Six hundred of these are needed a year, two for each toddlers' table: an upright end that carries the top and gives an adult a handhold for a 150 N lift. From the floor midway between its feet, the top's underside is at 312 mm; the top is 18 mm thick and 470 mm wide. Below it, on the centre line, hangs a rail's tongue, 18 mm thick, 51 mm high and 9.9 mm long to its shoulder. Top and tongue both end 8.5 mm inside the frame's outer face. They have pilots for 4 × 50 countersunk screws with 8 mm heads, at 321 mm height 73 mm either side of centre, and at 287 mm on centre. A child may put 500 N on the top's long edge, and the 50 N table must not tip. It stands in dry rooms.

The frame needs strength along its legs and also across the bar that is lifted, so I use birch plywood, 18 mm thick. Solid wood would have short grain in one or the other.

A T-shaped recess 9.5 mm deep takes the top and tongue, leaves 8.5 mm for the screws to clamp, and clears the tongue's shoulder by 0.4 mm. The weight rests on ledges, not on screws. A lobe drops to 242 mm and keeps 19 mm of wood under the recess on the centre line.

The legs splay until the soles reach 217.7 mm from centre, 17.3 mm inside the top's edge, so tipping takes 50 × 217.7 / 17.3 = 630 N.

The hand opening is 103 × 38 mm. The 19 mm bar above it sees about 4 MPa in the lift.

The router cuts holes, recess, opening and outline from the inner face, so ledge and feet stay true to each other. Countersinks follow from the outer face, and the edges are rounded to 2 mm.

CAD program (CadQuery, mm):

```python
"""End frame. Origin on the floor between the feet, y up; outer face at z = 0, grooves in the inner face."""

from math import sqrt
import cadquery as cq

SIDES = (-1, 1)
TABLE_H = 330
PLY = 18  # set to each batch of sheets as measured; the grooves follow
FIT = 0.4  # play across the grooves, with room for the varnish
EDGE_R = 2  # eased edges
WEB = 8.5  # behind the grooves in any batch, so that the screws always go in as far
GROOVE_DEPTH = PLY - WEB
GROOVE_W = PLY + FIT
LEDGE_H = TABLE_H - PLY
RELIEF_D = 5  # drilled out of the inside corners that take a square edge
RELIEF_OFF = RELIEF_D / 2 / sqrt(2)
FRAME_H = 406
HEAD_W = 203
HEAD_RISE = 25
HEAD_CORNER_R = 45
FOOT_SPAN = 452  # over the outer corners before they are rounded
FOOT_W = 26
LEG_GAP = 152
LEG_H = 267
LOBE_W = 102
LOBE_DROP = 25
CORNER_R = 6
HAND_L = 103
HAND_W = 38
HAND_END_R = 11
HAND_H = 368
GROOVE_L = 280  # runs out at both edges
TONGUE_H = 51
SCREW_HEAD_D = 8
SCREW_SUNK = 0.2
CLEAR_D = 4.5
SINK_D = SCREW_HEAD_D + 2 * SCREW_SUNK  # keeps the heads under the face
SINK_ANGLE = 90
SCREW_PITCH = 146
RAIL_SCREW_DROP = 25
TOP_SCREWS = [(side * SCREW_PITCH / 2, LEDGE_H + PLY / 2) for side in SIDES]
SCREWS = [*TOP_SCREWS, (0, LEDGE_H - RAIL_SCREW_DROP)]
GROOVE_END_H = LEDGE_H - TONGUE_H


def frame_blank():
    """Arched head, two tapered legs and the lobe between them."""
    head_corner = (HEAD_W / 2, FRAME_H - HEAD_RISE)
    lobe_root = (LOBE_W / 2, LEG_H)
    leg = [head_corner, (FOOT_SPAN / 2, 0), (FOOT_SPAN / 2 - FOOT_W, 0), (LEG_GAP / 2, LEG_H), lobe_root]
    return (
        cq.Workplane("XY")
        .polyline(leg)
        .threePointArc((0, LEG_H - LOBE_DROP), (-LOBE_W / 2, LEG_H))
        .polyline([(-x, y) for x, y in reversed(leg)])
        .threePointArc((0, FRAME_H), head_corner)
        .close()
        .extrude(PLY)
        .edges("|Z").edges("not >Y").fillet(CORNER_R)
        .edges("|Z").edges(">Y").fillet(HEAD_CORNER_R)
    )


def hand_opening():
    """An oval of four tangent arcs."""
    end_x = HAND_L / 2 - HAND_END_R
    side_r = (end_x**2 + (HAND_W / 2) ** 2 - HAND_END_R**2) / (HAND_W - 2 * HAND_END_R)
    # where the side arcs run into the end arcs
    tangent_x = end_x * side_r / (side_r - HAND_END_R)
    tangent_y = HAND_END_R * (side_r - HAND_W / 2) / (side_r - HAND_END_R)
    return (
        cq.Workplane("XY")
        .moveTo(-tangent_x, HAND_H + tangent_y)
        .threePointArc((0, HAND_H + HAND_W / 2), (tangent_x, HAND_H + tangent_y))
        .threePointArc((HAND_L / 2, HAND_H), (tangent_x, HAND_H - tangent_y))
        .threePointArc((0, HAND_H - HAND_W / 2), (-tangent_x, HAND_H - tangent_y))
        .threePointArc((-HAND_L / 2, HAND_H), (-tangent_x, HAND_H + tangent_y))
        .close()
        .extrude(PLY)
    )


def grooves():
    """A level groove for the top, and an upright one for the stretcher's tongue."""
    half_l = GROOVE_L / 2
    half_w = GROOVE_W / 2
    relief = 2 * RELIEF_OFF  # length of each side that the relief takes up
    return (
        cq.Workplane("XY", origin=(0, 0, WEB))
        .moveTo(-half_l, LEDGE_H)
        .lineTo(-half_w, LEDGE_H)
        .lineTo(-half_w, GROOVE_END_H + relief)
        .threePointArc((-half_w, GROOVE_END_H), (-half_w + relief, GROOVE_END_H))
        .lineTo(half_w - relief, GROOVE_END_H)
        .threePointArc((half_w, GROOVE_END_H), (half_w, GROOVE_END_H + relief))
        .lineTo(half_w, LEDGE_H)
        .lineTo(half_l, LEDGE_H)
        .lineTo(half_l, LEDGE_H + GROOVE_W)
        .lineTo(-half_l, LEDGE_H + GROOVE_W)
        .close()
        .extrude(GROOVE_DEPTH)
    )


frame = frame_blank().cut(hand_opening())
frame = frame.faces("|Z").edges().fillet(EDGE_R)

frame = frame.cut(grooves())

frame = (
    frame.faces("<Z")
    .workplane(origin=(0, 0, 0))
    .pushPoints([(x, -y) for x, y in SCREWS])
    .cskHole(CLEAR_D, SINK_D, SINK_ANGLE)
)

result = frame
```
